A cable sleeve runs up the outside of a robot arm and has to be held at four places, so we need 1,200 of these holders a year.

- The sleeve is 44 mm across. Where it is held, rubber tape brings it to 46 mm over a length of 70 mm.
- It lies on a flat steel plate, 4 mm thick. The plate has two M4 threads at 35 mm to either side of the sleeve's centreline, and the screw heads are 7 mm across.
- The sleeve must not slide or turn in the holder while the arm moves. Allow for a pull of 50 N in any direction.
- No edge may reach the sleeve beyond the tape.
- A fitter must be able to remove the holder from the front, without unplugging the cables.
- Indoor use in a dusty hall, 0 to 45 °C.

Since the cables stay plugged in, the holder has to go over the sleeve from the front: a saddle with a foot on each side.

It grips by squeezing the tape. The inside is 46.5 mm wide, so it slips over easily, but only 45 mm high, so tightening the screws presses the 46 mm wrap down by 1 mm. Its hold against 50 N is to be tested. The upper corners have a 22 mm inside radius, which follows the sleeve.

The strip is 30 mm wide, which leaves 20 mm of tape beyond each edge. DC01 sheet of 1.5 mm bends cleanly to the 1.5 mm radius at the feet, and zinc plating protects it. The feet reach 43 mm from the centreline, with 4.5 mm holes at 35 mm. A 7 mm head then lies wholly on the foot and about 5 mm clear of the bend.

At 1,200 a year, the blank is cut by laser and formed over a mandrel, without a press tool.

CAD program (build123d, mm):

```python
"""Saddle clamp."""

import math
from build123d import *

X, Y, Z = Vector(1, 0, 0), Vector(0, 1, 0), Vector(0, 0, 1)
CUT, KEEP, HOME = Mode.SUBTRACT, Mode.INTERSECT, Location()
CLEARANCE = {3: 3.4, 4: 4.5, 5: 5.5, 6: 6.6, 8: 9, 10: 11, 12: 13.5, 16: 17.5}


def at(x, y, z, way=Z, turn=0):
    """A place whose z points along way."""
    return Plane((x, y, z), x_dir=Y if way.X else X, z_dir=way).location * Rot(0, 0, turn)


def up(z):
    return Pos(0, 0, z)


def closed(runs):
    """A face inside corners (one point) and arcs (three points), joined by straight lines."""
    edges = []
    for run, following in zip(runs, runs[1:] + runs[:1]):
        if len(run) == 3:
            edges.append(Edge.make_three_point_arc(*run))
        if (run[-1] - following[0]).length > 1e-6:
            edges.append(Edge.make_line(run[-1], following[0]))
    face = Face(Wire(edges))
    return face if face.normal_at().Z > 0 else -face


def outline(corners, radius=0):
    """A polygon through (x, y) or (x, y, radius), with its corners rounded."""
    points, runs = [Vector(*c[:2]) for c in corners], []
    for k, (point, corner) in enumerate(zip(points, corners)):
        r = corner[2] if len(corner) > 2 else radius
        if not r:
            runs.append([point])
            continue
        a, b = (points[k - 1] - point).normalized(), (points[(k + 1) % len(points)] - point).normalized()
        half = math.acos(a.dot(b)) / 2
        runs.append([point + a * (r / math.tan(half)), point + (a + b).normalized() * (r / math.sin(half) - r), point + b * (r / math.tan(half))])
    return closed(runs)


def oblong(x0, x1, y0, y1, radius=0):
    return outline([(x0, y0), (x1, y0), (x1, y1), (x0, y1)], radius)


def pad(sketch, z0, z1, place=HOME, mode=Mode.ADD, draft=0):
    """Extrudes a sketch from z0 to z1 of a place; with draft it narrows toward z1."""
    face = place * up(z0) * sketch
    return extrude(face if z1 > z0 else -face, abs(z1 - z0), taper=draft, mode=mode)


def rods(d, z0, z1, place=HOME, mode=Mode.ADD, spots=((0, 0),)):
    add([place * Pos(x, y, min(z0, z1)) * Solid.make_cylinder(d / 2, abs(z1 - z0)) for x, y in spots], mode=mode)


def strip(line, thick, radius):
    """The section of a bent sheet about its middle line; a point may carry an inside radius of its own."""
    points, left, right = [Vector(*p[:2]) for p in line], [], []
    ways = [(b - a).normalized() for a, b in zip(points, points[1:])]
    for point, given, before, after in zip(points, line, ways[:1] + ways, ways + ways[-1:]):
        side = Z.cross(before + after) * (thick / 2 / (1 + before.dot(after)))
        r, turn = given[2] if len(given) > 2 else radius, before.cross(after).Z
        radii = (0, 0) if abs(turn) < 1e-9 else (r, r + thick) if turn > 0 else (r + thick, r)
        left.append(((point + side).X, (point + side).Y, radii[0]))
        right.append(((point - side).X, (point - side).Y, radii[1]))
    return outline(right + left[::-1])


SLEEVE_D, CLAMP_T, CLAMP_WIDTH, CLAMP_HOLES = 44, 1.5, 30, ((-35, 0), (35, 0))
WRAP_D = SLEEVE_D + 2
CLAMP_HEIGHT = WRAP_D - 1  # squeezes it
FRONT = at(0, 0, 0, -Y)  # sketches in (x, z), which rise toward -y

side, low, r = WRAP_D / 2 + 0.25 + CLAMP_T / 2, CLAMP_T / 2, WRAP_D / 2 - 1
top = CLAMP_HEIGHT + low
with BuildPart() as clamp:
    pad(strip([(-43, low), (-side, low), (-side, top, r), (side, top, r), (side, low), (43, low)], CLAMP_T, CLAMP_T), -CLAMP_WIDTH, CLAMP_WIDTH, FRONT)
    pad(oblong(-43, 43, -CLAMP_WIDTH / 2, CLAMP_WIDTH / 2, 3), -1, 60, mode=KEEP)
    rods(CLEARANCE[4], 0, CLAMP_T, mode=CUT, spots=CLAMP_HOLES)

result = clamp.part
```
